Each road wheel of a small tracked carrier hangs on a lever that swings 18° upward. Design that lever; 800 are needed a year. Positions are from the pivot axis and the lever's inner face, with the wheel at rest.

- Pivot: two flanged bushes, 34 mm outside, pressed 9 mm deep from either side; flanges 42 mm.
- Wheel axle: 83 mm ahead, 39 mm below. It screws in from outside with M12 x 1.25 and needs 18 mm of thread.
- The wheel's centre plane lies 47 mm outboard; its bearing begins at 28 mm.
- Spring seat: 56 mm ahead, resting 17 mm below the pivot, 9.5 mm outboard. It has an 8 mm stem, 10 mm long, and a 34 mm flange.
- Rest stop: a fixed 18 mm round collar, 15 mm ahead and 34 mm above, reaching 12 mm outboard.
- Worst wheel load 2.3 kN upward, outdoors in mud.

The lever needs a flat profile with three accurate holes, so I laser-cut it from 20 mm S235 plate and face it to 19 mm. That thickness holds both 9 mm bushes with 1 mm between them, and the axle's 18 mm of thread.

Bore and axle thread are machined in one set-up, which keeps the wheel parallel to the pivot. The wheel load acts 37.5 mm outside the plate's middle and twists it with 2.3 kN x 37.5 mm = 86 N m, so the profile stays a solid web between the bosses. The pivot boss has a 23 mm radius, leaving 6 mm round the bushes; the axle end is about 30 mm wide.

A flat of about 39 mm between its corner radii supports the spring seat along the lever. Its stem hole is reamed 13 mm deep from the edge, 3 mm deeper than the stem, so the flange seats first. A 12 mm wide ear rises 40 mm above the pivot and meets the collar at rest. Powder coating protects the steel.

The model, in build123d:

```python
"""Swing arm. Drawn about its pivot; the ear above it rests on the droop collar."""

from math import asin, atan2, cos, degrees, hypot, radians, sin, sqrt
from build123d import *

AXLE_THREAD = 12
ARM_T = 19
ARM_REACH = 83
ARM_DROP = 39
PIVOT_BOSS_R, AXLE_BOSS_R, EAR_W, EAR_H = 23, 15, 12, 40
BUSH_D = 34
SPRING_LEVER = 56
SEAT_DROP = 17
SEAT_FLAT = 44
SEAT_STEM_D = 8
SEAT_HOLE_L = 13


def polar(r, angle, centre=(0, 0)):
    return centre[0] + r * cos(radians(angle)), centre[1] + r * sin(radians(angle))


def outline(*corners, plane=Plane.XY):
    """A polygon; a corner's third number is its radius."""
    with BuildSketch(plane) as sketch:
        with BuildLine():
            Polyline([corner[:2] for corner in corners], close=True)
        make_face()
        for x, y, *radius in corners:
            if radius:
                fillet(sketch.vertices().sort_by_distance((x, y, 0))[0], radius[0])
    return sketch.sketch


axle = (-ARM_REACH, -ARM_DROP)
slope = degrees(atan2(ARM_DROP, ARM_REACH))
seat_front, seat_rear = -SPRING_LEVER - SEAT_FLAT / 2, -SPRING_LEVER + SEAT_FLAT / 2
back = polar(PIVOT_BOSS_R, 90 + degrees(atan2(SEAT_DROP, -seat_rear) + asin(PIVOT_BOSS_R / hypot(seat_rear, SEAT_DROP))))
belly = polar(PIVOT_BOSS_R, slope - 90 + degrees(asin((PIVOT_BOSS_R - AXLE_BOSS_R) / (hypot(*axle) + AXLE_BOSS_R))))
with BuildPart() as arm:
    with BuildSketch() as flat:
        Circle(PIVOT_BOSS_R)
        add(outline(belly, back, (seat_rear, -SEAT_DROP, 6), (seat_front, -SEAT_DROP, 5),
                    polar(AXLE_BOSS_R * sqrt(2), slope + 135, axle) + (AXLE_BOSS_R - 3,), polar(AXLE_BOSS_R * sqrt(2), slope + 225, axle) + (AXLE_BOSS_R,)))
        RectangleRounded(EAR_W, EAR_H, 3, align=(Align.CENTER, Align.MIN))
        fillet(flat.vertices().filter_by_position(Axis.Y, PIVOT_BOSS_R - 3, PIVOT_BOSS_R), 5)
    extrude(amount=ARM_T)
    Hole(BUSH_D / 2)
    with Locations(axle):
        Hole(AXLE_THREAD / 2)
    with Locations(Plane.ZX.offset(-SEAT_DROP)), Locations((ARM_T / 2, -SPRING_LEVER)):
        Hole(SEAT_STEM_D / 2, SEAT_HOLE_L)

result = arm.part
```
